A driven steel faceplate turns a frame through an angle bracket. This is the bracket's upright leg. Datum: the turning axis and the faceplate's front.

The faceplate offers six M12 threads on a 190 mm circle, two of them level with the axis. A 20 mm centre pin stands out 20 mm, and a 10 mm dowel, 95 mm below the axis, stands out 14 mm.

A steel shelf, 250 mm wide and 15 mm thick, is welded to the front with its top 112 mm below the axis. Two ribs under it, centred 96 mm to each side, reach 165 mm below the axis.

The frame's end passes 28 mm in front of the faceplate. Screws too must stay clear of it.

Loads: 5.6 kN on the shelf, up to 2.2 kN m tipping it, and 3.5 kN m about the axis in a hard stop. The rear must be flat and square to the shelf after welding. 150 a year.

Flatness after welding decides most of this plate. It is laser-cut from S235, welded to the shelf, and only then faced, bored and reamed from behind. Clamps would stand in the cutter's way, so two 8 mm holes have 15 mm recesses in the rear, where hold-down screws sit below the cut.

The plate is 20 mm thick: tipping bends it to 2.2 × 10⁶ / (210 × 20² / 6) = 157 N/mm² beside the lower screws. Counterbores 20 mm wide and 12.5 mm deep hide the M12 heads, leave 7.5 mm under them, and keep 8 mm free to the frame.

It is 250 mm wide, like the shelf. It runs 180 mm below the axis, at least 7 mm past the ribs for their welds, and 125 mm above. The corners are rounded 50 mm, and the lower rounds begin just under the shelf, so its weld keeps full length.

The 20 mm bore centres the plate on the pin. The dowel's hole is 15 mm deep and blind, so the dowel can't work its way out.

The part in build123d (millimetres):

```python
"""Head upright."""

import math
from build123d import *

LEAD_IN = 1  # chamfer on spigots and bores
EDGE_BREAK = 0.4  # on cut edges that a hand meets; small pieces are tumbled instead
CLEAR = {3: 3.4, 4: 4.5, 5: 5.5, 6: 6.6, 8: 9, 10: 11, 12: 13.5}
DOWEL_D, DOWEL_L, DOWEL_DEPTH = 10, 24, 10  # ISO 2338 m6, driven to the floor of a blind H7 hole
HOLD_D, HOLD_BORE_D, HOLD_BORE_DEPTH, DRILL_POINT = 8, 15, 4.5, 118  # for the screws that hold a weldment on the mill, their heads under the cut
UPRIGHT_W, UPRIGHT_UP, UPRIGHT_DOWN, UPRIGHT_T = 250, 125, 180, 20
UPRIGHT_R = 50
PILOT_D = 20
BRACKET_PCD, BRACKET_BOLTS, BRACKET_BORE_D, BRACKET_BORE_DEPTH = 190, 6, 20, 12.5
UPRIGHT_HOLDS = [(-95, -50), (95, -50)]  # behind the frame
BRACKET_DOWEL = (0, -BRACKET_PCD / 2)


def ring_of(diameter, count, start=0):
    """Points on a pitch circle."""
    turns = [math.radians(start + 360 * k / count) for k in range(count)]
    return [(diameter / 2 * math.cos(a), diameter / 2 * math.sin(a)) for a in turns]


def end_faces(piece, axis, ends):
    faces = piece.faces().filter_by(axis).sort_by(axis)
    return [faces[end] for end in ends]


def rims(piece, axis, ends=(0, -1)):
    """The outlines of a piece's end faces."""
    return [edge for face in end_faces(piece, axis, ends) for edge in face.outer_wire().edges()]


def lead_in(diameter, size):
    """Chamfers the mouth of a bore that runs down from here."""
    Cone(diameter / 2, diameter / 2 + size, size, align=(Align.CENTER, Align.CENTER, Align.MAX), mode=Mode.SUBTRACT)


def hold_down_hole(diameter):
    """A through hole, with room for a screw's head that ends in the drill's point."""
    Hole(diameter / 2)
    Hole(HOLD_BORE_D / 2, HOLD_BORE_DEPTH)
    with Locations((0, 0, -HOLD_BORE_DEPTH)):
        Cone(0, HOLD_BORE_D / 2, HOLD_BORE_D / 2 / math.tan(math.radians(DRILL_POINT / 2)), align=(Align.CENTER, Align.CENTER, Align.MAX), mode=Mode.SUBTRACT)


BRACKET_HOLES = ring_of(BRACKET_PCD, BRACKET_BOLTS)
DOWEL_ROOM = DOWEL_L - DOWEL_DEPTH + 1


def upright_plate():
    with BuildPart() as plate:
        with BuildSketch():
            with Locations((0, -UPRIGHT_DOWN)):
                RectangleRounded(UPRIGHT_W, UPRIGHT_UP + UPRIGHT_DOWN, UPRIGHT_R, align=(Align.CENTER, Align.MIN))
        extrude(amount=UPRIGHT_T)
        chamfer(rims(plate, Axis.Z), EDGE_BREAK)
        Hole(PILOT_D / 2)
        with Locations(-Plane.XY):
            lead_in(PILOT_D, LEAD_IN)
        with Locations(*[Plane(hold, z_dir=(0, 0, -1)) for hold in UPRIGHT_HOLDS]):
            hold_down_hole(HOLD_D)
    return plate.part


with BuildPart() as upright:
    add(upright_plate())
    with Locations(BRACKET_DOWEL):
        Hole(DOWEL_D / 2, DOWEL_ROOM)
    with Locations(*[(x, y, UPRIGHT_T) for x, y in BRACKET_HOLES]):
        CounterBoreHole(CLEAR[12] / 2, BRACKET_BORE_D / 2, BRACKET_BORE_DEPTH)

result = upright.part
```
